Close the inner end of a loom's control desk, so that hands and lint stay out of its wiring. Places are (y, z) from the side frame's front edge and the floor. The desk is a shell of 2 steel sheet. Its outside runs from (−62, 733) to a nose at (−152, 808) rounded 50, up to (125, 988) rounded 150, to (235, 1002) rounded 20, then straight down to z = 890. A pivot stud of 36 crosses this plane at (35, 805) and needs 10 clear all round. Below the desk another end panel stops at z = 731.1, with its rear edge at y = −2. The left and right desks take the same piece, 800 a year. The shell's colour coat goes on after assembly.

The job is to fill an open end and miss one stud. A flat blank of 2 DC01 is enough: it is laser-cut, welded into the shell and powder-coated with it. A flat piece also fits either desk, turned over if need be.

Its upper edge follows the shell's outline set in by 2, so it lies inside the sheet and the weld is hidden.

The lower edge is mine to choose. In front it ends at 734.5, which leaves 3.4 to the panel below. It rises at y = −2, in line with that panel's rear edge, to z = 828, turns with a radius of 12 and slopes up to 895 at the desk's back. That slope passes the stud with about 14 to spare, and the upright edge with 19. There are no holes and no folds.

The model, in OpenSCAD:

```openscad
// Inner desk cheek.

$fn = 360;

SHEET = 2;
COVER_SEAM = 732;
DESK_BACK = 235;
DESK_NOSE = [-152, 808];
DESK_SLOPE = 33;
DESK_L = 330;

function polar(centre, radius, angle) = centre + radius * [cos(angle), sin(angle)];

DESK_TOP = polar(DESK_NOSE, DESK_L, DESK_SLOPE);
DESK_PATH = [
    [-62, COVER_SEAM + 1],
    [DESK_NOSE.x, DESK_NOSE.y, 50],
    [DESK_TOP.x, DESK_TOP.y, 150],
    [DESK_BACK, 1002, 20]
];

function spot(point) = [point.x, point.y];
function corner(point) = len(point) > 2 ? point[2] : 0;
function way(a, b) = (spot(b) - spot(a)) / norm(spot(b) - spot(a));
function left(v) = [-v.y, v.x];
function turn(into, onward) = atan2(cross(into, onward), into * onward);

// Points of the arc that rounds a corner.
function rounded(at, into, angle, radius) =
    let (
        start = at - into * radius * abs(tan(angle / 2)),
        centre = start + left(into) * radius * sign(angle),
        arm = start - centre,
        steps = max(1, ceil($fn * abs(angle) / 360))
    )
    [for (i = [0:steps])
        centre + arm * cos(angle * i / steps) + left(arm) * sin(angle * i / steps)];

// A polygon through [u, v] or [u, v, corner radius].
module outline(points) {
    n = len(points);
    polygon([
        for (k = [0:n - 1])
            let (
                point = points[k],
                into = way(points[(k + n - 1) % n], point),
                onward = way(point, points[(k + 1) % n])
            )
            each corner(point) > 0
                ? rounded(spot(point), into, turn(into, onward), corner(point))
                : [spot(point)]
    ]);
}

// The same path, moved gap to its left.
function beside(points, gap) =
    let (last = len(points) - 1)
    [for (k = [0:last])
        let (
            into = way(points[max(k - 1, 0)], points[max(k, 1)]),
            onward = way(points[min(k, last - 1)], points[min(k + 1, last)]),
            moved = spot(points[k]) + gap * left(into + onward) / (1 + into * onward),
            radius = corner(points[k])
        )
        [moved.x, moved.y, radius > 0 ? radius - gap * sign(turn(into, onward)) : 0]];

under = [[-2, 828, 12], [-2, COVER_SEAM + 2.5]];

rotate([90, 0, 90])
    linear_extrude(height = SHEET)
        outline(concat(beside(concat(DESK_PATH, [[DESK_BACK, 895]]), -SHEET), under));
```
